Top of a wrist-worn electronics pod. Datum: wrist crown, z up, mm.

- Pod outline at the top, z 19: (±27, 26), (±33.5, 16.5), (±29, −22.5), (±25.5, −26), flaring 3° downward; base ends at z 9.
- A separate rim, bonded on, fills the area outside (±36, 8), (±28.7, 7.5), (±26.3, −12.3).
- Foam in the base's groove, 0.8 to 2.3 inside the outline, must be pressed to z 7.8; 15 N in all.
- Board top z 12.5. Screws 2 x 8 rise from z 9.5 at (22, 21) and (−26.5, 13).
- Keys at x 0: round 8.8 at y −2.7; oblong at y 11, 13.4 along y and 6.8 across. Flanges, 1 wide and 0.8 thick, rest at z 17.1 on a sealing membrane. Travel 0.25.
- Lamps at (0, 23), (±10.5, 23).
- Lead plug, top z 14.7, at x 18, must stay seated.
- 200 a year; no mould.

With no mould allowed, I sinter it in PA12, show face down. All the inner detail then costs nothing extra.

Roof and walls are 1.4 mm. An 0.8 mm tongue runs down into the groove and presses the foam. The wall stops 0.4 above the base, so the screw bosses on the board set the height and not the rim of the shell. The bosses are 4.6 mm across with 1.6 pilots. Ribs 2 mm deep carry their pull out to the walls, so the foam's push doesn't bow the roof.

Key openings have 0.3 play. Recesses under them leave 0.3 over the flanges, so the lid never holds a switch down. Round the keys stands an unbroken land, 1.3 wide, for bonding the membrane.

Three pegs bear on the board, and a rib 0.3 above the lead plug keeps it from backing out. A lip under the rim supports the bonded seam.

The peg at (10.5, −11) stands wholly under the roof, which ends at y −12.2. At y −14 it would hang on the 0.9 mm lip by only 0.8 of its 2 mm, and 2 or 3 N sideways at its tip could snap it off before the rim is bonded on.

CAD program (CadQuery, mm):

```python
"""Pod lid."""

import math
import cadquery as cq

POD_HALF = [(27, 26), (33.5, 16.5), (29, -22.5), (25.5, -26)]
POD_TOP = 19
POD_FLARE = 3
POD_CORNER = 3
POD_EDGE = 1.3
WALL, PLAY, SEAM_W = 1.4, 0.3, 0.2  # glue fills the seam between lid and rim from within, down to the tongue's tip
SPLIT, SEAM_GAP, SEAM_GASKET_T, SEAM_SQUEEZE = 9, 0.4, 3, 1.1
GROOVE_WALL = 0.8
GROOVE_DEPTH = 3.1
TONGUE_T = 0.8
TONGUE_PLAY = 0.25
LIP_T = 0.9
GROOVE_FLOOR = SPLIT - GROOVE_DEPTH
SEAM_HALF, SEAM_R = [(36, 8), (28.7, 7.5), (26.3, -12.3)], 1.5
POSTS = [(22, 21), (-26.5, 13)]
BOSS_D = 4.6
SCREW_D = 2
PILOT = 1.6
SCREW_SEAT = 9.5
POD_SCREW_L = 8
RIB_H, RIB_ENDS = 2, [  # under the roof, ribs carry each screw's pull from its boss to the walls and along them
    [(22, 27), (34, 15), (22, -9)], [(-12, 27), (-35, 13), (-22, -9)]]
LID_PEGS = [(9.3, 14), (10.5, -11), (-10.3, -2.2)]  # bear on the board, wholly under the roof and clear of the keys' membrane
POWER_Y, POWER_D, LEVEL_Y, LEVEL_L, LEVEL_W = -2.7, 8.8, 11, 13.4, 6.8
KEY_FLANGE = 1
KEY_FLANGE_T = 0.8
KEY_FREE = 0.3  # over the flanges, so that the lid never holds a switch down
MEMBRANE_T, MEMBRANE_FREE, MEMBRANE_LAND = 0.3, 1.1, 1.3  # bonded under the lid, it seals the keys and keeps them in it
SWITCH_H = 4.3
LAMP_Y, LAMP_PITCH, LAMP_D = 23, 10.5, 1.3
LAMPS = [(k * LAMP_PITCH, LAMP_Y) for k in (-1, 0, 1)]
BOARD_Z = 11.5
BOARD_T = 1
BOARD_TOP = BOARD_Z + BOARD_T
KEY_Z = BOARD_TOP + SWITCH_H + MEMBRANE_T
FLEX_SOCKET_X = 18
FLEX_SOCKET = (3.6, 28, 1.3)
FLEX_PLUG = (5, 30, 0.9)


def level(z):
    """A horizontal workplane at a height."""
    return cq.Workplane("XY", origin=(0, 0, z))


def symmetric(half, radius):
    """A rounded outline from the corners of its right half, top to bottom."""
    points = [(-x, y) for x, y in half] + half[::-1]
    sketch = cq.Sketch().polygon(points + points[:1]).vertices().fillet(radius)
    return sketch.reset().wires().val()


def pod_plan(z, inset):
    """The pod's outline at a height, pending on a workplane there."""
    wire = symmetric(POD_HALF, POD_CORNER).moved(cq.Location(cq.Vector(0, 0, z)))
    grow = (POD_TOP - z) * math.tan(math.radians(POD_FLARE)) - inset
    return level(z).newObject(wire.offset2D(grow)).toPending()


def pod_block(z0, z1, inset=0.0):
    """The pod's flared outside, or what lies an inset within it, between two heights."""
    return pod_plan(z0, inset).extrude(z1 - z0, taper=POD_FLARE)


def pod_band(z0, z1, outer, inner):
    """A band round the pod between two heights and two insets."""
    return pod_block(z0, z1, outer).cut(pod_block(z0 - 1, z1 + 1, inner))


def rib(post, end):
    """A round-ended rib under the roof."""
    dx, dy = end[0] - post[0], end[1] - post[1]
    return (
        level(POD_TOP - WALL - RIB_H)
        .pushPoints([((post[0] + end[0]) / 2, (post[1] + end[1]) / 2)])
        .slot2D(math.hypot(dx, dy) + WALL, WALL, math.degrees(math.atan2(dy, dx)))
        .extrude(RIB_H)
    )


def pod_top():
    """The shell from which the seam parts lid and rim."""
    shell = pod_block(SPLIT + SEAM_GAP, POD_TOP).faces(">Z").edges().fillet(POD_EDGE)
    shell = shell.cut(pod_block(SPLIT, POD_TOP - WALL, WALL))
    within = pod_plan(POD_TOP - WALL, WALL / 2).extrude(-RIB_H)
    for post, ends in zip(POSTS, RIB_ENDS):
        for end in ends:
            shell = shell.union(rib(post, end).intersect(within))
    tongue = GROOVE_WALL + TONGUE_PLAY
    return shell.union(
        pod_band(GROOVE_FLOOR + SEAM_GASKET_T - SEAM_SQUEEZE, SPLIT + SEAM_GAP + LIP_T, tongue, tongue + TONGUE_T)
    )


def lid_plan(more):
    wire = symmetric([(SEAM_HALF[0][0], 30)] + SEAM_HALF, SEAM_R)
    return level(0).newObject(wire.offset2D(more)).toPending()


def membrane_size(more):
    """Length and width of what lies a distance round the keys' flanges."""
    near, far = POWER_Y - POWER_D / 2, LEVEL_Y + LEVEL_L / 2
    return far - near + 2 * (KEY_FLANGE + more), POWER_D + 2 * (KEY_FLANGE + more)


ceiling = POD_TOP - WALL
lid = pod_top().intersect(lid_plan(-SEAM_W / 2).extrude(POD_TOP + 1))

# this lip lies under the rim
lid = lid.union(
    level(ceiling - LIP_T)
    .center(0, SEAM_HALF[2][1])
    .box(2 * SEAM_HALF[2][0] - 6, 3, LIP_T, centered=(True, True, False))
)

# screw bosses and their pilots
lid = lid.union(
    level(BOARD_TOP).pushPoints(POSTS).circle(BOSS_D / 2).extrude(POD_TOP - WALL / 2 - BOARD_TOP)
)
pilot_h = SCREW_SEAT + POD_SCREW_L + 0.55 - BOARD_TOP
pilot = (
    cq.Workplane("XZ")
    .polyline([(0, 0), (SCREW_D / 2 + 0.1, 0), (PILOT / 2, 0.3), (PILOT / 2, pilot_h), (0, pilot_h)])
    .close()
    .revolve(360, (0, 0, 0), (0, 1, 0))
)
for x, y in POSTS:
    lid = lid.cut(pilot.translate((x, y, BOARD_TOP)))

lid = lid.union(level(BOARD_TOP).pushPoints(LID_PEGS).circle(1).extrude(ceiling - BOARD_TOP))

# this rib keeps the leads' plug in its socket
flex_rib_h = ceiling - BOARD_TOP - FLEX_SOCKET[2] - FLEX_PLUG[2] - PLAY
lid = lid.union(
    level(ceiling - flex_rib_h)
    .center(FLEX_SOCKET_X, 0)
    .box(WALL, FLEX_SOCKET[1] / 2, flex_rib_h, centered=(True, True, False))
)

# land for the membrane
middle = [(0, (POWER_Y - POWER_D / 2 + LEVEL_Y + LEVEL_L / 2) / 2)]
lid = lid.union(
    level(KEY_Z)
    .pushPoints(middle)
    .slot2D(*membrane_size(MEMBRANE_FREE + MEMBRANE_LAND), 90)
    .pushPoints(middle)
    .slot2D(*membrane_size(MEMBRANE_FREE), 90)
    .extrude(ceiling - KEY_Z)
)

# openings for keys and lamps
lid = lid.cut(
    level(ceiling)
    .pushPoints([(0, POWER_Y)])
    .circle(POWER_D / 2 + PLAY)
    .pushPoints([(0, LEVEL_Y)])
    .slot2D(LEVEL_L + 2 * PLAY, LEVEL_W + 2 * PLAY, 90)
    .pushPoints(LAMPS)
    .circle(LAMP_D / 2)
    .extrude(WALL)
)

# recess for the keys' flanges
recess_h = KEY_Z + KEY_FLANGE_T + KEY_FREE - ceiling
recess = (
    level(ceiling)
    .pushPoints([(0, POWER_Y)])
    .circle(POWER_D / 2 + KEY_FLANGE + PLAY)
    .extrude(recess_h)
    .union(
        level(ceiling)
        .pushPoints([(0, (POWER_Y + LEVEL_Y) / 2)])
        .rect(LEVEL_W, LEVEL_Y - POWER_Y)
        .extrude(recess_h)
    )
    .union(
        level(ceiling)
        .pushPoints([(0, LEVEL_Y)])
        .slot2D(LEVEL_L + 2 * (KEY_FLANGE + PLAY), LEVEL_W + 2 * (KEY_FLANGE + PLAY), 90)
        .extrude(recess_h)
    )
)
lid = lid.cut(recess)

result = lid
```
